The core that a yarn winder winds its cake on: 100,000 a year. The cake is pulled off the free end with up to 30 N, and the core itself must come off and go back by hand.

Its seat is a flat floor in a round recess 42.4 mm across; take that floor as datum. Two opposite openings, 31° wide, reach a radius of 24.4 mm. From them, spaces under a lip, 2.7 mm high and 24.3 mm in radius, run round for a 60° twist. Small fixed bumps there stand in to a radius of 23.8 mm. A screw head, 7.5 mm across and 3.3 mm high, sits in the centre.

Yarn is laid up to about 70 mm above the floor, at 1 N at most. The yarn's starting end must be held at the top, where the user can find it. Expect 10 N sideways on the free end.

To let a tight cake go, the tube tapers from 42 mm at the foot to 40 mm at the top. It is 88.5 mm tall, which leaves nearly 20 mm above the yarn to hold. The same taper helps it off the long core it is moulded on. ABS is stiff enough at 1.6 mm of wall, growing to a little over 2 mm higher up.

Two tabs at the foot are 26° wide and 2.5 mm high and reach a radius of 24 mm. They drop through the openings with room to spare and pass under the lip with 0.2 mm. Their tips overlap the bumps by 0.2 mm, and 0.8 mm round corners let them ride over with a click.

Two opposite slits in the top edge hold the yarn's end. They narrow from 2.6 to 0.8 mm over 6.8 mm, so different yarns wedge at different depths. A dished top closes the tube. The foot is open and clears the screw head.

The model, in FreeCAD:

```python
"""Bobbin."""

import FreeCAD as App
import Part
from FreeCAD import Vector
from math import atan2, cos, hypot, radians, sin

WALL = 2
PLAY = 0.2  # on the radius: the tabs end this far inside OPENING_R
OPENING_R = 24.2
TAB_H = 2.5
TAB_ANGLE = 26
TAB_CORNER = 0.8
BOBBIN_FOOT, BOBBIN_TOP, BOBBIN_H, BOBBIN_WALL = 21, 20, 88.5, 1.6
LEDGE_DEPTH, DISH_DEPTH, DIMPLE_R, SLIT_DEPTH, SLIT_W = 5, 10, 4.5, 6.8, (0.8, 2.6)


def polar(radius, angle):
    return radius * cos(angle), radius * sin(angle)


def arc_middle(start, end, tangent):
    """Middle point of the arc that leaves start along the tangent and ends at end."""
    dx, dy = end[0] - start[0], end[1] - start[1]
    chord, leave = atan2(dy, dx), atan2(tangent[1], tangent[0])
    x, y = polar(hypot(dx, dy) / 2 / cos((chord - leave) / 2), (chord + leave) / 2)
    return start[0] + x, start[1] + y


def upright(*points):
    """Points (x, z) as vectors in the XZ plane."""
    return [Vector(x, 0, z) for x, z in points]


rim, ledge, dish = BOBBIN_TOP - BOBBIN_WALL, BOBBIN_H - LEDGE_DEPTH, BOBBIN_H - DISH_DEPTH
under, under_rim = (0, dish - WALL), (rim - 2, ledge - 3)
dimple, dimple_rim, dish_rim = (0, dish + 0.6), (DIMPLE_R, dish), (rim - 2, ledge)

profile = Part.Wire([
    Part.Arc(*upright(under, arc_middle(under, under_rim, (1, 0)), under_rim)).toShape(),
    Part.makePolygon(upright(
        under_rim,
        (rim - 0.45, ledge - 3),
        (BOBBIN_FOOT - BOBBIN_WALL, 0),
        (BOBBIN_FOOT, 0),
        (BOBBIN_TOP, BOBBIN_H),
        (rim, BOBBIN_H),
        (rim - 0.8, ledge),
        dish_rim,
    )),
    Part.Arc(*upright(dish_rim, arc_middle(dimple_rim, dish_rim, (1, 0.1)), dimple_rim)).toShape(),
    Part.Arc(*upright(dimple_rim, arc_middle(dimple, dimple_rim, (1, 0)), dimple)).toShape(),
    Part.LineSegment(*upright(dimple, under)).toShape(),
])
bobbin = Part.Face(profile).revolve(Vector(0, 0, 0), Vector(0, 0, 1), 360)
top_edges = [e for e in bobbin.Edges if e.BoundBox.ZMin > BOBBIN_H - 0.01]
bobbin = bobbin.makeFillet(0.7, top_edges)

# slits that wedge the yarn's end
low, high = SLIT_W
bottom = BOBBIN_H - SLIT_DEPTH
slits = Part.Face(Part.makePolygon([
    Vector(-low / 2, -BOBBIN_FOOT, bottom),
    Vector(low / 2, -BOBBIN_FOOT, bottom),
    Vector(high / 2, -BOBBIN_FOOT, BOBBIN_H),
    Vector(-high / 2, -BOBBIN_FOOT, BOBBIN_H),
    Vector(-low / 2, -BOBBIN_FOOT, bottom),
])).extrude(Vector(0, 2 * BOBBIN_FOOT, 0))

# their round corners ride over the detents
inner, outer, half = BOBBIN_FOOT - 1, OPENING_R - PLAY, radians(TAB_ANGLE / 2)
inner_start, inner_end = Vector(*polar(inner, -half)), Vector(*polar(inner, half))
outer_start, outer_end = Vector(*polar(outer, -half)), Vector(*polar(outer, half))
outline = Part.Wire([
    Part.LineSegment(inner_start, outer_start).toShape(),
    Part.Arc(outer_start, Vector(outer, 0, 0), outer_end).toShape(),
    Part.LineSegment(outer_end, inner_end).toShape(),
    Part.Arc(inner_end, Vector(inner, 0, 0), inner_start).toShape(),
])
tab = Part.Face(outline).extrude(Vector(0, 0, TAB_H))
corners = [e for e in tab.Edges if e.BoundBox.ZLength > TAB_H / 2 and e.BoundBox.XMin > inner]
tab = tab.makeFillet(TAB_CORNER, corners)

other_tab = tab.mirror(Vector(0, 0, 0), Vector(1, 0, 0))
result = bobbin.cut(slits).multiFuse([tab, other_tab]).removeSplitter()
Part.show(result)
```
